On a laboratory machine, a moving arm pokes out through a notch in the plastic base shell, under an overhanging deck, and fingers must be kept away from it and from the drive belt behind the notch. Measured from the shell's outer face, the arm's centre line and the deck's underside: the arm is 16 mm wide, reaches 35 mm out, and lies 2 to 14 mm below the deck, with a screw head down to 16.5 mm; the notch is 22 mm wide and runs from the shell's top edge, 0.5 mm below the deck, to 18.5 mm below it. Above the arm the deck has an 8 mm wide slot, which reaches 36 mm out; the plate holder that travels with the arm covers it there whenever the arm is out. The shell is 4 mm ABS V0, the guard may take a 100 N push by hand from the side or from below, and 150 are needed a year.

The deck, with the plate holder over its slot, already closes the top, so the guard only needs a floor, two sides and a front: an open tray on the shell's face. Its inside is 22 mm wide and 18 mm deep, flush with the notch, and 38 mm long. That leaves 3 mm beside and ahead of the arm, and 2 mm under the screw head. Its top edge is level with the shell, so the gap under the deck is 0.5 mm, too small for a finger.

I rout it from ABS V0 sheet, which cements to the shell without screws inside the arm's path. The sides are 3 mm thick and the floor 2 mm. An upward push of 100 N at the outer end, 41 mm from the joint, puts about 5 MPa of tension and 8 MPa of compression on the cemented face. The front corners are rounded, 7.5 mm outside and 4.5 mm inside, so a cutter can reach them.

CAD program (build123d, mm):

```python
"""Arm guard. Shuts the notch in the base shell (the skirt), so that no finger meets the moving arm or the belt.

x runs along the shell's face, y into the machine and z up. The shell's outer face is at y = -100,
the arm's centre line at x = -135 and the deck's underside at z = 108.
"""

import math
from build123d import *

SKIRT_X = 178.5
SKIRT_T = 4
SKIRT_PLAY = 0.5
LEG_Y = -100
FRAME_X = SKIRT_X - SKIRT_T - SKIRT_PLAY
FRAME_Z = 108  # the deck's underside
SKIRT_TOP = FRAME_Z - SKIRT_PLAY
RAIL_FACE_X = 15 - FRAME_X
ARM_ROOM_W, ARM_ROOM_H, ARM_GUARD_T = 22, 18, 3  # width and depth of the notch, thickness of the guard's sides and front
PIVOT = (-133, -127)
RAIL_H = 16
CAR_X = RAIL_FACE_X + RAIL_H
CAR_T = 16
CUT = Mode.SUBTRACT


def level(z):
    """Sketch plane for (x, y)."""
    return Plane.XY.offset(z)


def outline(points):
    """A face through (u, v) or (u, v, corner radius)."""
    turn = sum(a[0] * b[1] - b[0] * a[1] for a, b in zip(points, [*points[1:], points[0]]))
    face = Face(Wire.make_polygon([p[:2] for p in (points if turn > 0 else points[::-1])]))
    for u, v, r in (p for p in points if len(p) == 3 and p[2]):
        face = face.fillet_2d(r, [face.vertices().sort_by_distance((u, v, 0))[0]])
    return face


def slab(plane, points, thickness, mode=Mode.ADD):
    """Extrudes an outline along the plane's normal."""
    return extrude(plane * outline(points), amount=abs(thickness), dir=plane.z_dir * math.copysign(1, thickness), mode=mode)


def plan(wall):
    x, half, front = CAR_X + CAR_T / 2, ARM_ROOM_W / 2 + wall, PIVOT[1] - ARM_ROOM_W / 2 - wall
    return [(x - half, LEG_Y), (x - half, front, 4.5 + wall), (x + half, front, 4.5 + wall), (x + half, LEG_Y)]

with BuildPart() as guard:
    slab(level(SKIRT_TOP), plan(ARM_GUARD_T), -ARM_ROOM_H - 2)
    slab(level(SKIRT_TOP), plan(0), -ARM_ROOM_H, CUT)

result = guard.part
```
